2,000 a year: the floor that keeps spray out of the plug bay under a drone's motor. Leads come up through it, and it is trapped between a flat saddle and the housing above.

Origin is the rotor's axis, x outward along the arm.
- The housing has a recess 1.6 mm deep, from x = -16 to 43.8 and y = ±21.8. Its corners are 5.5 mm at the inner end and 7.8 at the outer. The open bay within it ends at x = 41.5 and y = ±19.5. Inboard of x = -8 it is filled with resin, level with the recess.
- The leads rise through a 24 mm hole in the saddle: two of 5.5 mm at (23, ±5.5), one of 3 mm at (15.5, -5.5), one of 2 mm at (16.5, 5.5). On half of the arms the 3 mm and 2 mm leads change sides, to y = 5.5 and -5.5.
- A screw head 7.6 mm across stands on the saddle at (1, 0).

Everything here is flat, so a sheet cut on a steel-rule die does the job. EPDM stands up to water and fertiliser.

The sheet is 2 mm thick. In a recess of 1.6 mm its rim is squeezed by a fifth, once the housing is screwed down. The outline is 59.4 x 43.2 mm, 0.2 mm inside the recess all round, so it drops in without folding at the edge. About 2 mm of rim is gripped along the sides and outer end, and nearly 8 mm under the resin.

Each lead's hole is 0.3 mm smaller than the lead: 5.2, 2.7 and 1.7 mm. The rubber then grips the lead without a separate grommet. Where the two thin leads change sides, the same sheet goes in turned over; the wrong way up, it would leave the 2 mm lead loose in a 2.7 mm hole. The 8 mm hole clears the screw's head, so that this doesn't lift the sheet. The saddle closes that hole from below.

CAD program (CadQuery, mm):

```python
"""Bay seal. The bay's floor. It is glued on the saddle over the riser and grips each lead; housing and potting squeeze its rim by a fifth"""

import cadquery as cq

SIDES = (-1, 1)  # left and right, or front and rear
CLOCK_X = 1
SEAL_GRIP = 0.3
BAY_HALF = 19.5
BAY_TO = 41.5
BAY_SEAL_FROM = -16
BAY_SEAL_LAND = 2.3
BAY_SEAL_T = 2
ESC_POLE_Y = 5.5
RISER_TURNS = {"power": (24, -2), "signal": (17, 7)}  # x at which the leads turn up through the riser, and their height in the tube
POWER_D = 5.5
SIGNAL_D = 3
THIN_D = 2


def bay_seal_corners(play=0.2):
    """The corners (x, y, radius) of one half."""
    land = BAY_SEAL_LAND - play
    return [(BAY_SEAL_FROM + play, BAY_HALF + land, 5.5 - play), (BAY_TO + land, BAY_HALF + land, 5.5 + land)]


def bay_seal_holes():
    """For the clocking screw's head, and for the supply, signal and lamp leads."""
    leads = [(RISER_TURNS["power"][0] - 1, side * ESC_POLE_Y, POWER_D) for side in SIDES]
    leads += [(RISER_TURNS["signal"][0] - back, side * ESC_POLE_Y, d) for side, back, d in zip(SIDES, (1.5, 0.5), (SIGNAL_D, THIN_D))]
    return [(CLOCK_X, 0, 8), *((x, y, d - SEAL_GRIP) for x, y, d in leads)]


(x_from, half, r_from), (x_to, _, r_to) = bay_seal_corners()
thickness = BAY_SEAL_T
openings = bay_seal_holes()

part = (
    cq.Workplane("XY", origin=(x_from, 0, 0))
    .box(x_to - x_from, 2 * half, thickness, centered=(False, True, False))
    .edges("|Z and <X")
    .fillet(r_from)
    .edges("|Z and >X")
    .fillet(r_to)
)
for x, y, d in openings:
    part = part.cut(cq.Workplane("XY").moveTo(x, y).circle(d / 2).extrude(thickness))

result = part
```
